Two pins on a robot plate locate each tool plate. One enters a plain round bush; this piece receives the other, 184 mm away. The plates are aluminium, and one may be 25 °C colder than the other, so the pin spacing will not always match. Across the line joining the pins, though, this bush must locate as closely as the round one, and take 12.3 kN.

Depths are from the joint face. The hole in the tool plate is Ø22, 22 deep, ending on a shoulder with a Ø19 hole beyond. The pin is 12.66 mm, straight for its first 12 mm, then tapering to 9.5 mm near its tip. It may arrive 2 mm off centre. The bush must stay tight at 60 °C and sit below the face. We need 1,000 a year.

A 25 °C difference changes the spacing by 23.6 × 10⁻⁶ × 184 × 25 = 0.11 mm. The bore is therefore a slot: 12.7 mm across and 13.0 mm along the line to the other pin. That leaves about 0.16 mm each way, enough for the temperature and a little pitch error. Across the slot the play is only 0.03 mm once the bush is pressed in.

The pin slides in at every tool change, so I choose 440C, turned, hardened and ground. The slot is ground by offsetting the bush.

The outside is 22.05 mm, a 0.05 mm press. At 60 °C aluminium outgrows the steel by about 0.012 mm, so it stays tight. A shallow lead, 1.5 mm long, starts it straight. The top lies 0.2 mm below the face, so the bush never holds the plates apart. A 1 mm chamfer widens the mouth to 14.7 mm and catches the tapered pin 2.6 mm off centre.

The model, in CadQuery:

```python
"""Slotted bush."""

import cadquery as cq

EDGE = 0.5
PIN_D = 12.7
BUSH_D = 22
TOOL_BUSH_MOUTH = 1
PRESS = 0.05
BUSH_SLOT = 0.3  # one tool bush is this much longer toward the other, for plates that differ in pitch or warmth
TOOL_BUSH_L = 22
BUSH_SUNK = 0.2
BUSH_LEAD = 1.5

BUSH_R = (BUSH_D + PRESS) / 2
BUSH_BORE_R = PIN_D / 2

# solid blank, with the mouth's cone run down to the axis
blank = (
    cq.Workplane("XZ")
    .polyline([
        (0, -BUSH_SUNK - TOOL_BUSH_MOUTH - BUSH_BORE_R),
        (BUSH_BORE_R + TOOL_BUSH_MOUTH, -BUSH_SUNK),
        (BUSH_R, -BUSH_SUNK),
        (BUSH_R, BUSH_LEAD - TOOL_BUSH_L),
        (BUSH_R - EDGE, -TOOL_BUSH_L),
        (0, -TOOL_BUSH_L),
    ])
    .close()
    .revolve(360, (0, 0), (0, 1))
)

slot = cq.Workplane("XY").slot2D(BUSH_SLOT + PIN_D, PIN_D).extrude(-TOOL_BUSH_L)

result = blank.cut(slot)
```
